Soft lining for a metal calf cuff, pressed on the leg with up to 116 N at each squat. Four a year.

The cuff's inside, in order from its free edge at the link:
- a flat, 40 mm long;
- half a circle of 60 mm radius;
- a flat, 18 mm long.

It is 64 mm wide, and narrows over the second half of the curve to 46 mm.

What stands up inside the cuff:
- two screw heads, 9.5 mm across and 2.75 mm high, 15 mm from the free edge and 15 mm each side of the middle;
- a 38 mm strap, from 12 degrees into the curve to the free edge, with its clamp plate and rivets 4.8 mm high.

The lining must keep the leg off these and off the metal's edges, leave the strap free, resist sweat, and be replaceable.

The highest hard thing inside the cuff is the strap's clamp, at 4.8 mm. A 5 mm lining just stands above it. Closed-cell foam doesn't soak up sweat, and it is cut from sheet, curved into the cuff and glued, so a worn one can be peeled off.

A notch 40 mm wide runs from the free edge to 13 degrees into the curve. The strap lies in it with 1 mm to spare on each side. Both screw heads fall into the same notch, since they reach 19.75 mm from the middle, so no separate holes are needed. A 10 mm strip of foam remains on each side of the notch and carries the leg there.

The pad is 60 mm wide and follows the cuff's taper to 42 mm, 2 mm inside each long edge.

With the notch left open, the margin over the rivets is 0.2 mm before the foam is squeezed, and that is too little. It is 4% of the thickness. Soft closed-cell foam gives that much at about 10 kPa, which is 8 N on the two 10 mm strips along the 40 mm flat. A snug strap presses harder, and the leg then comes down on the rivet heads. So the pad has a second piece: a cover of the same foam, 3 mm thick, 60 mm wide and 20 mm long. It lies across the notch from 27 to 47 mm from the free edge, over the clamp, which takes up 29 to 39 mm. The leg is then 3.2 mm above the rivet heads before the foam is squeezed, and 3 mm of that is foam. The cover is glued on last, once the strap is riveted, and the strap runs out from under it. When the pad is replaced, the cover is peeled off first. Whether a wearer still feels the rivets has to be tried.

CAD program (CadQuery, mm):

```python
"""Calf pad."""

from math import cos, pi, radians, sin
import cadquery as cq

SHANK_TUBE_WIDTH = 30
SHELL_LAP = 18
PAD_T = 5
PAD_MARGIN = 4
CUFF_WIDTH, CUFF_FAR, CUFF_TAPER = 64, 46, (90, 180)
CUFF_ROLL, CUFF_R, CUFF_STRAP = 25, 60, 38
STRAP_TUCK = 12
COVER_START, COVER_LENGTH, COVER_T = 27, 20, 3  # lies across the notch, over the strap's clamp; start is from the free edge

flat = SHANK_TUBE_WIDTH / 2 + CUFF_ROLL
face_r = CUFF_R - PAD_T
pad_width = CUFF_WIDTH - PAD_MARGIN


def strip(start, outer_r, inner_r, angle, width):
    """A strip that runs flat along X from start, then bends upward by so many degrees."""
    def at(r, degrees):
        return flat + r * sin(radians(degrees)), CUFF_R - r * cos(radians(degrees))

    return (
        cq.Workplane("XZ")
        .moveTo(start, CUFF_R - outer_r)
        .lineTo(*at(outer_r, 0))
        .threePointArc(at(outer_r, angle / 2), at(outer_r, angle))
        .lineTo(*at(inner_r, angle))
        .threePointArc(at(inner_r, angle / 2), at(inner_r, 0))
        .lineTo(start, CUFF_R - inner_r)
        .close()
        .extrude(width / 2, both=True)
    )


def round_the_roll(angle):
    """The outer face of the roll, so many degrees on from the end of the flat."""
    return (
        cq.Location((flat, 0, CUFF_R))
        * cq.Location((0, 0, 0), (0, 1, 0), -angle)
        * cq.Location((0, 0, -CUFF_R))
    )


def half_width(angle):
    return (CUFF_WIDTH + (CUFF_FAR - CUFF_WIDTH) * (angle - CUFF_TAPER[0]) / (CUFF_TAPER[1] - CUFF_TAPER[0])) / 2


def taper(margin=0):
    """What is cut from both edges of the far side of a shell or pad."""
    section, cuts = cq.Workplane("YZ").rect(CUFF_WIDTH, 10).val(), []
    for side in (-1, 1):
        sections = [
            section.moved(round_the_roll(angle) * cq.Location((0, side * (half_width(angle) - margin + CUFF_WIDTH / 2), 2)))
            for angle in range(CUFF_TAPER[0] - 10, CUFF_TAPER[1] + 1, 10)
        ]
        beyond = round_the_roll(CUFF_TAPER[1]) * cq.Location(
            (0, side * ((CUFF_FAR + CUFF_WIDTH) / 2 - margin) - CUFF_WIDTH / 2, -3)
        )
        cuts += [cq.Solid.makeLoft(sections), cq.Solid.makeBox(2 * CUFF_R, CUFF_WIDTH, CUFF_R).moved(beyond)]
    return cuts


lap = (
    cq.Workplane("XY")
    .box(SHELL_LAP, pad_width, PAD_T, centered=(False, True, False))
    .translate((flat - SHELL_LAP, 0, 2 * CUFF_R - PAD_T))
)
pad = strip(0, CUFF_R, face_r, 180, pad_width).union(lap)
for cut in taper(PAD_MARGIN / 2):
    pad = pad.cut(cq.Workplane(obj=cut))
pad = pad.cut(strip(0, CUFF_R, face_r, STRAP_TUCK + 1, CUFF_STRAP + 2))

# The cover is cut separately and glued on once the strap is riveted; it is drawn as one with the pad
bend = (COVER_START + COVER_LENGTH - flat) / face_r * 180 / pi
pad = pad.union(strip(COVER_START, face_r, face_r - COVER_T, bend, pad_width))

result = pad
```
